Our towing robot couples a cart by pushing a vertical pin up through the drawbar's eye. Please design that pin, for 200 robots a year.

Heights are from the hitch plate's top. The eye lies from 8 to 36 above it and has a 44 mm hole. Two bronze bushes of 30 mm bore guide the pin, from 0 to -26 and from -43.5 to -69.5. A cam presses the pin down by 66 with up to 360 N, on a foot plate 6.4 thick with a 24.3 mm hole. With the pin raised, the foot's upper face meets the lower bush at -69.5.

A coil spring, 15.5 outside, lifts the pin. It stands on a stop at -157.5, which the pin's lower end meets after 68 of travel. The spring then needs 125 of length. The cart pulls with 1400 N at 22 above the plate. The pin slides at every coupling, in dust.

The spring has no room beside the pin, so it goes inside. A 17 mm bore, 125 mm deep from below, holds it completely when the pin is down, and leaves a solid head of 31.5 mm.

That makes the pin hollow where the cart bends it. At the middle of the upper bush the moment is 1400 x 35 = 49 N m, and the 30/17 mm section sees 21 MPa. Strength isn't the issue; wear is. So it is turned from 42CrMo4, induction-hardened, ground and hard-chromed, at 29.94 mm for the 30 mm bushes.

Raised, the pin stands 67 mm above the plate, 31 mm over the eye. Lowered by 66 mm it is 1 mm above the plate, clear of the eye.

Below the foot's seat a 20 mm neck reaches the stop after 68 mm. It is threaded M24 x 1.5 behind a 3 mm relief, and takes the foot and a thin 12 mm nut. The thinnest wall, at the relief, is 2.3 mm.

The model, in OpenSCAD:

```openscad
// Hitch pin. z = 0 is the foot's seat, 69.5 below the hitch plate's top when the pin is raised.
// HITCH_TOP, HITCH_UNDER, PIN_TOP and FOOT_TOP are heights above the floor.

$fn = 96;

PLATE_10 = 9.53;
RELIEF_W = 3;
HITCH_TOP = 215;
HITCH_UNDER = HITCH_TOP - PLATE_10;
PIN_D = 30;
PIN_TOP = 282;
PIN_PLAY = 0.06;
PIN_BUSH = [30, 34, 26, 42, 2];
GUIDE_L = 58;
FOOT_TOP = HITCH_UNDER - GUIDE_L - PIN_BUSH[4];
PIN_NECK = 20;
PIN_THREAD = 24;
RELIEF_D = 21.6;
PIN_BORE = 17;
PIN_BORE_L = 125;
CHAMFER = 1;
eps = 0.01;

run = PIN_D - PIN_PLAY;
top = PIN_TOP - FOOT_TOP;

module pin() {
    difference() {
        rotate_extrude()
            polygon([
                [0, -PIN_NECK],
                [PIN_THREAD / 2 - CHAMFER, -PIN_NECK],
                [PIN_THREAD / 2, -PIN_NECK + CHAMFER],  // M24 x 1.5
                [PIN_THREAD / 2, -RELIEF_W],
                [RELIEF_D / 2, -RELIEF_W],
                [RELIEF_D / 2, 0],
                [run / 2, 0],
                [run / 2, top - CHAMFER],
                [run / 2 - CHAMFER, top],
                [0, top]
            ]);
        translate([0, 0, -PIN_NECK - eps])
            cylinder(d = PIN_BORE, h = PIN_BORE_L + eps);  // houses the spring
    }
}

pin();
```
